Behind the batteries of a deep-sea vehicle a cross wall closes the midbody, between titanium side plates with inner faces 210 mm from centre, from the floor at 270 mm above the keel up to 830 mm. A 10 mm upright meets its aft face on the centreline over the full height and brings 3,000 N of vertical shear from the tail; a junction box and an oil compensator, each on a foot 236 × 100 mm centred 64 mm to starboard and port at 540 mm, hang on that face by M6 screws at 650 and 430 mm, 42 and 86 mm off centre for the box and 86 and 42 mm for the compensator. A 14 mm cable passes through 64 mm to starboard at 774 mm; the wall stands uncoated in sea water, should be light, and is made twice a year.

Light, uncoated and joined to titanium: that points to grade 2 titanium plate, laser-cut at 10 mm and welded along its foot and sides. The blank is 420 × 560 mm.

The middle stays solid up to 690 mm, since both feet reach 658 mm and need flat metal behind them. Above that, a window on each side of the centreline runs from 10 to 110 mm out and up to 805 mm. The starboard one passes the cable. The 20 mm strip between them backs the upright.

Two tall windows, 130 to 185 mm out, start 16 mm beyond the feet and save about 1.1 kg each. The 3,000 N of shear is small for what remains: the 50 mm strips above and below each tall window take 750 N each, and bend with 750 × 27.5 / 4,167 = 5 MPa. Four M6 threads take the two units.

CAD program (CadQuery, mm):

```python
"""Stern frame."""

import cadquery as cq

AFT_JOINT = 2360
BILGE = 270
SHEER = 830
PLATE = 10
FRAME_Y = 220  # outer face of the side plates
INNER_Y = FRAME_Y - PLATE
KEEL_Y = 110
WINDOW_R = 25
JUNCTION = (200, 100, 60)
COMPENSATOR = (200, 100, 90)
STERN_BOX = (64, 540)

SIDES = (-1, 1)


def slab(y, z):
    """A plate at the aft joint between the limits given on each axis."""
    return (
        cq.Workplane("YZ", origin=(AFT_JOINT - PLATE, sum(y) / 2, sum(z) / 2))
        .rect(abs(y[1] - y[0]), abs(z[1] - z[0]))
        .extrude(PLATE)
    )


def window(y, z, radius=WINDOW_R):
    """An opening through a plate, between limits on the two other axes."""
    return slab(y, z).edges("|X").fillet(radius)


def foot_screws(where, size):
    """The two screws of a box or probe that stands at a place."""
    y, z = where
    return [(y - side * 22, z + side * (size[0] / 2 + 10)) for side in SIDES]


STERN_JUNCTION, STERN_COMPENSATOR = ((side * STERN_BOX[0], STERN_BOX[1]) for side in (1, -1))

frame = slab((-INNER_Y, INNER_Y), (BILGE, SHEER))
for side in SIDES:
    frame = frame.cut(window((side * 10, side * KEEL_Y), (690, 805), 10))
    frame = frame.cut(window((side * 130, side * 185), (320, 780)))

foot_holes = (
    cq.Workplane("YZ", origin=(AFT_JOINT - PLATE, 0, 0))
    .pushPoints(foot_screws(STERN_JUNCTION, JUNCTION) + foot_screws(STERN_COMPENSATOR, COMPENSATOR))
    .circle(6 / 2)
    .extrude(PLATE)
)

result = frame.cut(foot_holes)
```
